The front of a two-wheeled combat robot has no wheels and slides on the arena floor. Two of these carry it.

- Each bears about 105 N at rest, and knocks in a fight.
- It slides in every direction, since the robot turns on the spot: at up to 2.5 m/s straight ahead, and up to 5.2 m/s in a spin, where it stands 449 mm from the turning centre and the wheels only 217 mm.
- The floor is steel plate with seams up to 5 mm proud.
- It mounts under a steel rail 40 mm wide, whose flat underside is 25 mm above the floor and has an M10 tapped hole facing down.
- No metal may touch the floor, even after some wear.
- It should be quick to renew. Two are needed a year.

Because the robot spins as often as it drives ahead, the skid is round and meets a seam the same way from any side. I turn it from polyethylene rod, 60 mm across and 25 mm high. Polyethylene slides well on steel and costs little to replace.

A 25 degree slope all round rises 8 mm, so a 5 mm seam meets the ramp and not a wall. That leaves a flat foot 25.7 mm across. Less the screw's recess, it has about 260 mm², and 105 N makes only 0.4 MPa.

One M10 screw holds it. Plastic creeps under a tight screw, so the 13 mm hole takes a steel sleeve 12 mm long, a little more than the 11.9 mm web, and the screw clamps steel. The recess is 18 mm wide and 13.1 mm deep. The screw's head sits 3 mm above the floor, and that is the wear allowance.

The model, in FreeCAD:

```python
"""Skid."""

import math
import FreeCAD as App
import Part
from FreeCAD import Vector

UNDERSIDE = 25  # the frame stands on skids
SKID_D = 60
SKID_RECESS_D = 18
SKID_RECESS = 13.1
SKID_HOLE = 13
SKID_RAMP, SKID_RAMP_H = 25, 8  # degrees and height of the lead-in all round, for seams in the floor


def barrel(d, z0, z1):
    """A round step on the z axis."""
    return Part.makeCylinder(d / 2, z1 - z0, Vector(0, 0, z0))


ramp = Part.makeCone(SKID_D / 2 - SKID_RAMP_H / math.tan(math.radians(SKID_RAMP)), SKID_D / 2, SKID_RAMP_H)
skid = ramp.fuse(barrel(SKID_D, SKID_RAMP_H, UNDERSIDE))
skid = skid.cut(barrel(SKID_HOLE, 0, UNDERSIDE))
skid = skid.cut(barrel(SKID_RECESS_D, 0, SKID_RECESS))

result = skid.removeSplitter()
Part.show(result)
```
